- **Job:** close a glass test tube by hand, with no tool, and come out again by hand.
- **Mating mouth (datum: its top plane):** plain bore of 18 mm, which may vary by 0.2 mm. The lip is a half round of 0.5 mm radius, so the full bore starts 0.5 mm down. The glass is 1 mm thick.
- **Room:** 33 mm above the datum. The sample surface is 42 mm below it.
- **Load:** 0.3 bar of trapped air, or 7.6 N outward, to be held three times over when dry. Assume a dry friction of 0.5.
- **Hand forces:** push 50 N at most, pull 30 N at most.
- **Contact:** water-based samples; wiped with 70% ethanol or dilute bleach, never steamed.
- **Temperature:** -10 to 50 °C.
- **Output:** 500,000 pieces a year.

A bore that varies calls for a cone in soft rubber: at 1 in 6 on the diameter, 0.2 mm of scatter only shifts the seat by 1.2 mm. Natural rubber suits the wipes and costs less than silicone, whose steam resistance isn't needed.

The 16.8 mm tip enters with 0.6 mm a side. Seated 13 mm deep, the cone is squeezed by 0.9 mm at the top of a 5.4 mm band. I estimate 59 N of pressing force, which holds 59 × (0.5 - 0.084) = 24.5 N, or 3.2 times the load. Samples must confirm this and the hand forces.

The length of 28 mm leaves 15 mm to grip. The large end is 21.5 mm before its edge is rounded by 0.8 mm.

Compression moulding tip down uses the taper as draft and keeps flash off the seal. Two blind, round-floored recesses in the tip stop 3 mm deep, well short of the band, which starts 7.1 mm up.

The model, in build123d:

```python
"""Stopper. As moulded, before the glass squeezes it. Axis along z, the tip at z = 0."""

from build123d import *

TOP_D = 21.5
TIP_D = 16.8
STOPPER_LENGTH = 28
TOP_EDGE_R = 0.8
TIP_EDGE_R = 0.5
RECESS_D = 4.5
RECESS_PITCH = 6
RECESS_DEPTH = 3  # blind, with a round floor that rinses clean, and well short of the seal band

with BuildPart() as stopper:
    Cone(TIP_D / 2, TOP_D / 2, STOPPER_LENGTH, align=(Align.CENTER, Align.CENTER, Align.MIN))
    with GridLocations(RECESS_PITCH, 0, 2, 1):
        Hole(RECESS_D / 2, RECESS_DEPTH - RECESS_D / 2)
        with Locations((0, 0, RECESS_DEPTH - RECESS_D / 2)):
            Sphere(RECESS_D / 2, mode=Mode.SUBTRACT)
    fillet(stopper.faces().sort_by(Axis.Z)[-1].edges(), TOP_EDGE_R)
    fillet(stopper.faces().sort_by(Axis.Z)[0].edges(), TIP_EDGE_R)

result = stopper.part
```
